- Job: upper half of a clamp that holds the root of a drone's fixed arm between two hub plates.
- Datum: the arm tube's axis, with up toward the upper plate.
- Tube: 20 mm outside, with a 2.1 mm hole in its crown for a 2 mm spring pin that sets its depth and angle.
- Upper plate: 2 mm thick, its underside 22 mm above the axis.
- Lower half: mirrors this one below the axis, with M3 threads 12.5 mm either side of it. M3 x 30 screws come down through the upper plate.
- A second clamp sits 25 mm further along the tube.
- Load: 12 N of lift at the motor puts 120 N upward on the outer clamp.
- Outdoors, dry. 4,000 a year.

The cap must squeeze the tube and also space the upper plate, so it is a half ring between two posts that reach the plate 22 mm up. The 120 N then goes straight from the tube through the posts into the plate.

It is milled from 6061-T6 flat bar, 7.5 mm thick, and the outer edges of its posts are rounded by 3 mm. The posts are 7.5 mm wide round 3.2 mm clearance holes, and the band over the tube is 3 mm thick.

The lower face stops 0.2 mm above the tube's middle. With the same on the other half, a 0.4 mm gap remains for the screws to close on the tube. They reach 5.8 mm into the lower half's threads. A 2 mm hole through the crown grips the spring pin. The hole mouths under the plate open to 4.2 mm, which helps the long screws in.

The part in CadQuery (millimetres):

```python
"""Fixed holder cap. The tube's axis is z, and y points up toward the upper plate."""

import cadquery as cq

M3_CLEAR = 3.2
TUBE_D = 20
HOLDER_T, POST_W, POST_AT, BAND_FILLET, POST_ROUND = 7.5, 7.5, 12.5, 2.1, 3
FIXED_H = 22
ROOT_BAND_R = 13  # outer radius of the band over the tube at an arm's root
PINCH = 0.2  # each half stops short of the tube's middle, so that the screws squeeze it
HOLE_MOUTH = 4.2
PIN_D = 2


def holder_blank(height):
    """Half a clamp about the tube's axis: a band between two posts that reach to the plate."""
    posts = (
        cq.Workplane("XY")
        .pushPoints([(-POST_AT, 0), (POST_AT, 0)])
        .rect(POST_W, 4 * FIXED_H)
        .extrude(HOLDER_T / 2, both=True)
    )
    tube = cq.Workplane("XY").circle(TUBE_D / 2).extrude(HOLDER_T, both=True)
    upper_half = cq.Workplane("XY").box(
        4 * POST_AT, height - PINCH, 2 * HOLDER_T, centered=(True, False, True)
    ).translate((0, PINCH, 0))
    return (
        cq.Workplane("XY")
        .circle(ROOT_BAND_R)
        .extrude(HOLDER_T / 2, both=True)
        .union(posts)
        .edges("|Z")
        .edges(cq.selectors.BoxSelector((-POST_AT, 0.1, -HOLDER_T), (POST_AT, ROOT_BAND_R, HOLDER_T)))
        .fillet(BAND_FILLET)
        .cut(tube)
        .intersect(upper_half)
        .faces("<X or >X")
        .edges("|Y")
        .fillet(POST_ROUND)
    )


height = FIXED_H

result = (
    holder_blank(height)
    .faces(">Y")
    .workplane(origin=(0, height, 0))
    .pushPoints([(0, 0)])
    .hole(PIN_D)
    .faces(">Y")
    .workplane(origin=(0, height, 0))
    .pushPoints([(POST_AT, 0), (-POST_AT, 0)])
    .cskHole(M3_CLEAR, HOLE_MOUTH, 90)
)
```
